Fitters must see at a glance which way a separator's drum has to turn, so each of its two end discs carries a direction arrow. The discs are pale painted aluminium, free of other parts between 130 and 480 mm from the axis, and turn at 24 rpm, anticlockwise seen from the drive end and therefore clockwise from the other. In the lower part of each turn their outer faces pass the tank's fixed end walls with a gap of 20 mm. The same piece should serve both ends, survive spray and hosing for years, and be readable across a plant aisle; that makes 120 a year.

Paint or a sticker would wear off under spray and hosing, so the arrow is a raised plate. It is 4 mm aluminium, like the disc it sits on, which avoids corrosion between unlike metals. Black paint stands out on the pale disc.

The shape is a curved band about 290 mm long that follows the rotation, 365 to 441 mm from the axis, with a broad head and a notched tail. The curve shows that it means turning and not a direction to push.

Two M5 screws hold it, 45 mm either side of a line through the axis and at equal height. Turned over, the plate fits the same pair of holes and points the other way, so one piece does for both ends. At 24 rpm the forces on it are negligible. The plate and its 5 mm high screw heads stand 9 mm off the disc, so they pass the tank's end walls with 11 mm to spare.

Those walls also hide the arrow for nearly half of each turn, so a drum that stops with its arrow low does not show which way it has to turn. As drawn, that need is missed. Each disc must carry a second arrow of the same kind opposite the first, on two more tapped holes, so that one arrowhead is always in sight; that makes 240 a year instead of 120.

It is laser cut, holes included, and painted on both sides.

The part in FreeCAD (millimetres):

```python
"""Arrow. The raised arrow that shows which way the drum must turn."""

import FreeCAD as App
import Part
from FreeCAD import Vector

CLEAR = {4: 4.2, 5: 5.5, 6: 6.6, 8: 9, 10: 11, 12: 13.5, 16: 17.5, 20: 22}
ARROW_T = 4
ARROW_SCREWS = [(-45, 416), (45, 416)]

tail = Part.makePolygon([
    Vector(-90, 416, 0),
    Vector(-96, 430, 0),
    Vector(-133, 380, 0),
    Vector(-72, 380, 0),
    Vector(-80, 388, 0),
])
lower = Part.Arc(Vector(-80, 388, 0), Vector(10, 403, 0), Vector(129, 342, 0)).toShape()
end = Part.makePolygon([
    Vector(129, 342, 0),
    Vector(122, 372, 0),
    Vector(156, 363, 0),
])
upper = Part.Arc(Vector(156, 363, 0), Vector(20, 440, 0), Vector(-90, 416, 0)).toShape()

outline = Part.Wire(tail.Edges + [lower] + end.Edges + [upper])
arrow = Part.Face(outline).extrude(Vector(0, 0, ARROW_T))

for x, y in ARROW_SCREWS:
    arrow = arrow.cut(Part.makeCylinder(CLEAR[5] / 2, ARROW_T + 2, Vector(x, y, -1)))

result = arrow
Part.show(result)
```
